To swing a toy robot's arm about 10 degrees each way, a link pushes on a lever 17 mm from the shoulder axis, and the lever turns the arm's hub. Along the axis, from the robot's middle, a fixed 3 mm steel rod comes out of its tube at 13.8 mm and ends at 35; the link, 2.4 mm thick with a 5.4 mm eye, lies from 22 to 24.4, and the hub brings a 7 mm square with 1.2 mm corners from 27.1 outward, and a shoulder at 33. The link is kept on by a washer-head screw, 2.6 by 6, driven from the middle. The arm gives way at 0.07 N m, motion is one cycle a second in grease, and both shoulders together take 200,000 a year.

The lever force is small, 70 / 17 = 4.1 N. What matters is that the arm doesn't wobble and that the hub has no lost motion. Nylon runs well on a greased steel rod, and one moulding combines bearing, lever and socket.

A sleeve reaches inward to 14 mm, 0.2 from the rod's tube, so the bearing is 13 mm long and holds the arm square to about a degree. The bore narrows from 3.35 to 3.12 mm, which is its draft. On the 3 mm rod the sleeve by itself can therefore lean (0.35 + 0.12) / 2 / 13 = 0.018, or 1 degree each way, which is little enough for a toy's arm.

On the outside a boss of 12.5 mm holds a square socket, 6 mm deep and 0.06 mm tighter than the hub's square. It presses on and turns the hub without backlash.

The disc between them is 2 mm thick, with an arm out to the pin. The pin is 5.2 mm thick and ends at 21.8, where the screw's washer seats just clear of the link. It runs on 1.5 mm behind the disc, which gives the screw its full length.

The part in build123d (millimetres):

```python
"""Rocker. A disc with a long sleeve on the shoulder rod, a socket for the hub's square, and the pin on which a washer-head screw keeps the arm link."""

import math
from build123d import *

RIB_DRAFT = 0.5
PLAY = 0.2  # between mouldings
GRIP = 0.06  # interference of a press fit in plastic
PILOT = 2.1
BOSS_D = 5.2
PIN_BORE = 3.1
ROCKER_R, ROCKER_X, ROCKER_D, ROCKER_T, KEY, KEY_L = 17, 25, 18, 2, 7, 6
KEY_X = ROCKER_X + ROCKER_T
ARM_LINK_X = 22
CRANK_PIN_D = BOSS_D
ROCKER_PIN_END = ARM_LINK_X - PLAY
HIP_BOSS_X = 13.8


def spot(axis, u, v, d):
    """The point at d along an axis; u and v are the other two coordinates, in the order x, y, z."""
    return Vector({"x": (d, u, v), "y": (u, d, v), "z": (u, v, d)}[axis])


def rim(outline, axis, d, inset):
    """A closed outline of corners (u, v) or (u, v, radius), drawn in by inset."""
    points = [Vector(*p[:2]) for p in outline]
    hand = math.copysign(1, sum(a.cross(b).Z for a, b in zip(points, points[1:] + points[:1])))
    corners = []
    for k, p in enumerate(points):
        a, b = (p - points[k - 1]).normalized(), (points[(k + 1) % len(points)] - p).normalized()
        turn = math.atan2(a.cross(b).Z, a.dot(b))
        inward = Vector(-a.Y - b.Y, a.X + b.X).normalized() * hand
        p, bulge = p + inward * inset / math.cos(turn / 2), math.copysign(1, turn * hand)
        r = max(outline[k][2] - bulge * inset, 0.2) if len(outline[k]) > 2 else 0
        run = r * abs(math.tan(turn / 2))
        arc = (p - a * run, p + inward * bulge * r * (1 / math.cos(turn / 2) - 1), p + b * run)
        corners.append([spot(axis, q.X, q.Y, d) for q in (arc if r else [p])])
    edges = []
    for here, there in zip(corners, corners[1:] + corners[:1]):
        edges += [Edge.make_three_point_arc(*here)] if len(here) > 1 else []
        edges.append(Edge.make_line(here[-1], there[0]))
    return edges


def post(axis, at, d0, d1, diameter, draft=RIB_DRAFT):
    """A round post or core pin of that diameter at d0, narrowing toward d1."""
    base = Plane(spot(axis, *at, d0), x_dir=spot(axis, 0.8, 0.6, 0), z_dir=spot(axis, 0, 0, d1 - d0))
    tip = diameter / 2 - abs(d1 - d0) * math.tan(math.radians(draft))
    return Solid.make_cone(diameter / 2, tip, abs(d1 - d0), base) if draft else Solid.make_cylinder(tip, abs(d1 - d0), base)


def turned(profile, axis, at=(0, 0), wall=0):
    """A body of revolution from corners (radius, place along the axis) or (radius, place, corner radius), less wall all over."""
    section = Face(Wire(rim([(p[0] or -wall, *p[1:]) for p in profile], "y", 0, wall)))
    return Plane(spot(axis, *at, 0), x_dir=spot(axis, 0.8, 0.6, 0), z_dir=spot(axis, 0, 0, 1)).location * Solid.revolve(section, 360, Axis.Z)


def pilots(axis, places, tip, floor, diameter=PILOT):
    """Cored holes with a lead-in."""
    way, narrow = math.copysign(1, floor - tip), diameter / 2 - abs(floor - tip) * math.tan(math.radians(0.5))
    return [turned([(0, tip - way * 0.2), (diameter / 2 + 0.5, tip - way * 0.2), (diameter / 2, tip + way * 0.3), (narrow, floor), (0, floor)], axis, at)
            for at in places]


face, pin = Plane.YZ.offset(ROCKER_X), (-ROCKER_R, 0)
with BuildPart() as rocker:
    with BuildSketch(face):
        Circle(ROCKER_D / 2)
        with Locations((-ROCKER_R / 2, 0)):
            SlotCenterToCenter(ROCKER_R, CRANK_PIN_D + 2)
    extrude(amount=ROCKER_T, taper=1)
    with BuildSketch(face):
        Circle(6.25)
    extrude(amount=ROCKER_T + KEY_L, taper=1)
    with BuildSketch(Plane.YZ.offset(KEY_X)):
        RectangleRounded(KEY - GRIP, KEY - GRIP, 1.17)
    extrude(amount=KEY_L, mode=Mode.SUBTRACT)
    add([post("x", (0, 0), ROCKER_X, HIP_BOSS_X + PLAY, 5.6), post("x", pin, ROCKER_X, ROCKER_PIN_END, CRANK_PIN_D), post("x", pin, ROCKER_X, KEY_X + 1.5, CRANK_PIN_D)])
    add(pilots("x", [(0, 0)], HIP_BOSS_X + PLAY, KEY_X + 0.1, PIN_BORE + 0.25) + pilots("x", [pin], ROCKER_PIN_END, KEY_X + 2), mode=Mode.SUBTRACT)

result = rocker.part
```
